This part closes the back of a 23.8 inch portrait touch display on an indoor robot, 150 a year. Measure forward from the rear face of the display's electronics box, which is 200 × 330 mm and has four M4 threads, 8 mm deep, on a 100 mm square. The display panel's back is at 17.5 mm and measures 311 × 545 mm. The front frame surrounds it, about 318 × 554 mm inside at that depth with corners of 9 mm radius, and ends at 11 mm. A 3 mm steel bracket plate, 124 mm square with a 30 mm central cable hole, is bolted on from behind through this part by M4 × 12 screws. The display gives off 16 W and leans back 18 degrees. Visitors press it with 30 N, up to 200 mm above centre.

The cover lies between display and bracket, so it must be flat there as well as hide the electronics. I vacuum form a shallow tray in ABS, 2.8 mm thick, whose floor rests on the electronics box. The screws pass 3 mm of plate and 2.8 mm of cover and still find 6.2 mm of thread. A 30 N press 200 mm up adds 6 N m, or 6 / 0.1 / 2 = 30 N on each of two screws.

The rim is 317 × 553 mm and slips inside the front frame with about 0.7 mm a side, 0.5 mm short of the panel. From there the walls slope in to a floor of 290 × 526 mm, which gives easy release and a slim edge. The tray's corners and floor edge are rounded at 11 mm, which on these sloping walls gives the rim corners of about 8.5 mm radius, so the 0.7 mm holds all round. Corners that widened with the slope, from 16 mm at the floor, would have 29.5 mm radius at the rim against the frame's 9 mm, and leave a gap of about 9.4 mm across each corner, with the panel's back in view.

Heat leaves by ten routed slots of 120 × 5 mm, about 59 cm² in all. Five lie above the electronics box and five below, so air can rise past it. The central hole is 30 mm, like the bracket's.

CAD program (FreeCAD, mm):

```python
"""Screen cover. z points forward and y up the screen; z = 0 is the front face of the front frame, and the rear face of the electronics box is at z = -35."""

import FreeCAD as App
import Part
from FreeCAD import Vector
import math

THIN_WALL = 2.5
PAST, FAR = 6, 1000
CLEARANCE = {2.2: 2.7, 3: 3.4, 4: 4.5, 5: 5.5, 6: 6.6}
SIDES = (-1, 1)
TAPE_T = 1
PANEL = (311, 545, 14)
PANEL_BOX = (200, 330, 17.5)
COVER_RIM, COVER_FLOOR, COVER_RIM_Z, COVER_WALL = (317, 553), (290, 526), -18, 2.8
COVER_EDGE_R = 11  # on the sloping walls it gives the rim corners of about 8.5, which follow the front frame's
VENT, VENT_PITCH, VENT_COUNT, VENT_Y = (120, 5), 11, 5, 205
VESA = 100
SCREEN_CABLE_D = 30


def grid(across, along, x=0, y=0):
    return [(x + i * across / 2, y + j * along / 2) for j in SIDES for i in SIDES]


VENTS = [(0, s * VENT_Y + (k - VENT_COUNT // 2) * VENT_PITCH) for s in SIDES for k in range(VENT_COUNT)]
PANEL_Z = -THIN_WALL - TAPE_T
VESA_Z = PANEL_Z - PANEL[2] - PANEL_BOX[2]


def rectangle(width, height, z):
    x, y = width / 2, height / 2
    return Part.makePolygon([Vector(-x, -y, z), Vector(x, -y, z), Vector(x, y, z), Vector(-x, y, z), Vector(-x, -y, z)])


def cover_body(wall=0):
    floor = VESA_Z - COVER_WALL
    slope = (COVER_RIM[0] - COVER_FLOOR[0]) / 2 / (COVER_RIM_Z - floor)
    top = COVER_RIM_Z + PAST + bool(wall)
    profiles = []
    for z in (floor + wall, top):
        more = (z - floor) * slope - wall * math.hypot(1, slope)
        profiles.append(rectangle(COVER_FLOOR[0] + 2 * more, COVER_FLOOR[1] + 2 * more, z))
    body = Part.makeLoft(profiles, True, True)
    edges = [e for e in body.Edges if e.CenterOfMass.z < top - 1]  # all but the four edges in front
    return body.makeFillet(COVER_EDGE_R - wall, edges)


def hole(diameter, x=0, y=0):
    return Part.makeCylinder(diameter / 2, -2 * VESA_Z, Vector(x, y, 2 * VESA_Z))


def slot(length, width, x, y):
    r = width / 2
    a = length / 2 - r
    z = 2 * VESA_Z
    p1, p2 = Vector(x - a, y - r, z), Vector(x + a, y - r, z)
    p3, p4 = Vector(x + a, y + r, z), Vector(x - a, y + r, z)
    wire = Part.Wire([
        Part.LineSegment(p1, p2).toShape(),
        Part.Arc(p2, Vector(x + a + r, y, z), p3).toShape(),
        Part.LineSegment(p3, p4).toShape(),
        Part.Arc(p4, Vector(x - a - r, y, z), p1).toShape(),
    ])
    return Part.Face(wire).extrude(Vector(0, 0, -2 * VESA_Z))


part = cover_body().cut(cover_body(COVER_WALL))
part = part.cut(Part.makeBox(FAR, FAR, FAR, Vector(-FAR / 2, -FAR / 2, COVER_RIM_Z)))

holes = [hole(SCREEN_CABLE_D)]
holes += [hole(CLEARANCE[4], x, y) for x, y in grid(VESA, VESA)]
holes += [slot(*VENT, x, y) for x, y in VENTS]
part = part.cut(holes)

result = part
Part.show(result)
```
